This lever holds a lander's 44 kg drop weight until a catch lets it go. Two a year, in seawater.

Datum: the pivot; distances aft and up.
- Pivot: a pressed-in plastic bush, 24 mm outside and 11 mm long.
- Weight: hangs by an upright arch of 12 mm bar, 32 mm clear inside. The bar's underside is 40 aft, 36 below. A guide keeps the arch upright and stops it sliding fore and aft. It pulls 430 N, double in a snatch, and must slip off even if rusty.
- Catch: a half-round shelf, top 12 above, from 281 aft to a spindle at 296. It turns in from either side. The release's body is 26 above.
- Safety pin: 8 mm, crosswise at 125 aft, 72 above, between cheeks 11.6 mm apart. It must be loose while the catch carries, and catch the lever otherwise. On the pin the tail may hang 1.8 mm low, and the catch must still lift it.
- Once freed, the lever falls 35° onto a stop.

The lever is a flat profile, laser cut from 10 mm 316, which fits between the cheeks and resists the sea. The bush's hole is reamed and the pin's drilled in one jig.

The arch hangs on a prong that slopes down 15° to its tip. The weight then opens the lever on an arm of 46 mm, while friction holds it on 24 mm, so rust alone should not keep it shut.

The tail ends 294 mm aft, 2 mm short of the spindle, and is 12 mm deep there, 2 mm under the release. In a snatch the arch presses square on the slope with 860 / cos 15° = 890 N, and the catch carries 890 × 46 / 287 = 143 N. At the tail's root, 20 mm deep, that bends with 35 N·m, or 53 MPa against 205 MPa.

A lug on the back has a 10 mm hole for the 8 mm pin, set so that the pin is loose until the lever starts to fall. Ground 45° ramps, 3.5 mm high, on both lower edges let the catch lift a low tail from either side.

The model, in FreeCAD:

```python
"""Drop lever. The tail has a ramp on each flank, so that the catch goes under it from either side."""

import math
import FreeCAD as App
import Part
from FreeCAD import Vector

BAR = 25.4
RAIL_L = 24 * BAR
FRAME_W = RAIL_L + 2 * BAR  # the frame is square in plan
UPRIGHT_Y = (122, 267, 355)
RELEASE_SEAT = (65, 65, 50, 2, 13)
LEVER_T = 10
LEVER_HUB = 20
TAIL_RISE, TAIL_ROOT, TAIL_END = 12, 20, 12  # the tail's underside above the pivot, and its depths
PRONG_AT, PRONG_DROP, PRONG_SLOPE = 40, 36, 15  # the link opens the lever on an arm of 46, friction holds it on one of 24: it frees up to a friction of 1.5
PRONG_ROOT, PRONG_TIP, PRONG_T = 22, 56, 18
BUSH_D = 24
RAMP, RAMP_L = 3.5, 30  # a 45 degree ramp on each flank of the tail: the catch lifts a tail that hangs so much too low
SAFETY_D = 8
SAFETY_AT = 125
SAFETY_RISE = 72
LUG_HOLE, LUG_R, LUG_FOOT, SAFETY_GAP = 10, 14, 60, 0.3  # the pin is free while the catch carries; on the pin the tail hangs 0.6 low, 1.8 with all play
RELEASE_Y = FRAME_W - BAR - RELEASE_SEAT[1]
CATCH_SPINDLE = 14
LEVER_L = RELEASE_Y - UPRIGHT_Y[1] - CATCH_SPINDLE / 2 - 2
X = Vector(1, 0, 0)
Z = Vector(0, 0, 1)


def outline(*corners):
    """A face through corners (x, y) or (x, y, radius)."""
    points = [Vector(c[0], c[1], 0) for c in corners]
    bends = []  # start, middle and end of the arc at each corner, or the sharp corner alone
    for i, corner in enumerate(corners):
        point = points[i]
        if len(corner) == 2:
            bends.append((point,))
            continue
        radius = corner[2]
        back = (points[i - 1] - point).normalize()
        ahead = (points[(i + 1) % len(points)] - point).normalize()
        half = back.getAngle(ahead) / 2
        reach = radius / math.tan(half)
        inward = (back + ahead).normalize()
        bends.append((point + back * reach, point + inward * (radius / math.sin(half) - radius), point + ahead * reach))
    edges = []
    for i, bend in enumerate(bends):
        edges.append(Part.LineSegment(bends[i - 1][-1], bend[0]).toShape())
        if len(bend) == 3:
            edges.append(Part.Arc(*bend).toShape())
    return Part.Face(Part.Wire(edges))


LUG_FALL = Vector(SAFETY_RISE, -SAFETY_AT, 0).normalize()  # the way in which the lug starts to move
LUG_EYE = Vector(SAFETY_AT, SAFETY_RISE, 0) + LUG_FALL * ((LUG_HOLE - SAFETY_D) / 2 - SAFETY_GAP)


def lever_blank():
    """By (aft, up) from the pivot. The link hangs on the prong, which slopes to its tip and swings forward out of it as the tail drops.
    The safety pin goes through the lug on its back."""
    hub, sole, back = LEVER_HUB, -PRONG_DROP - PRONG_T, TAIL_RISE + TAIL_ROOT
    root, tip = (-PRONG_DROP - (aft - PRONG_AT) * math.tan(math.radians(PRONG_SLOPE)) for aft in (PRONG_ROOT, PRONG_TIP))
    on_back = lambda aft: (aft, back - (TAIL_ROOT - TAIL_END) * (aft - PRONG_AT) / (LEVER_L - PRONG_AT), 15)
    lug = [on_back(SAFETY_AT + LUG_FOOT / 2 - LUG_R), *[(SAFETY_AT + side * LUG_R, SAFETY_RISE + LUG_R, 12) for side in (1, -1)], on_back(SAFETY_AT - LUG_FOOT / 2 - LUG_R)]
    face = outline((-hub, back, 30), (-hub, sole, 30), (PRONG_AT, sole, 8), (PRONG_TIP, tip - 6, 3), (PRONG_TIP, tip, 2), (PRONG_ROOT, root, 5),
                   (PRONG_ROOT, TAIL_RISE, 10), (LEVER_L, TAIL_RISE), (LEVER_L, TAIL_RISE + TAIL_END, 3), *lug, (PRONG_AT, back))
    blank = face.extrude(Z * LEVER_T)
    blank = blank.cut(Part.makeCylinder(BUSH_D / 2, LEVER_T))
    return blank.cut(Part.makeCylinder(LUG_HOLE / 2, LEVER_T, LUG_EYE))


lever = lever_blank()
for flank, inward in ((0, RAMP), (LEVER_T, -RAMP)):
    corners = [Vector(LEVER_L, TAIL_RISE, flank), Vector(LEVER_L, TAIL_RISE + RAMP, flank), Vector(LEVER_L, TAIL_RISE, flank + inward)]
    ramp = Part.Face(Part.makePolygon(corners + corners[:1]))
    lever = lever.cut(ramp.extrude(X * -RAMP_L))

result = lever
Part.show(result)
```
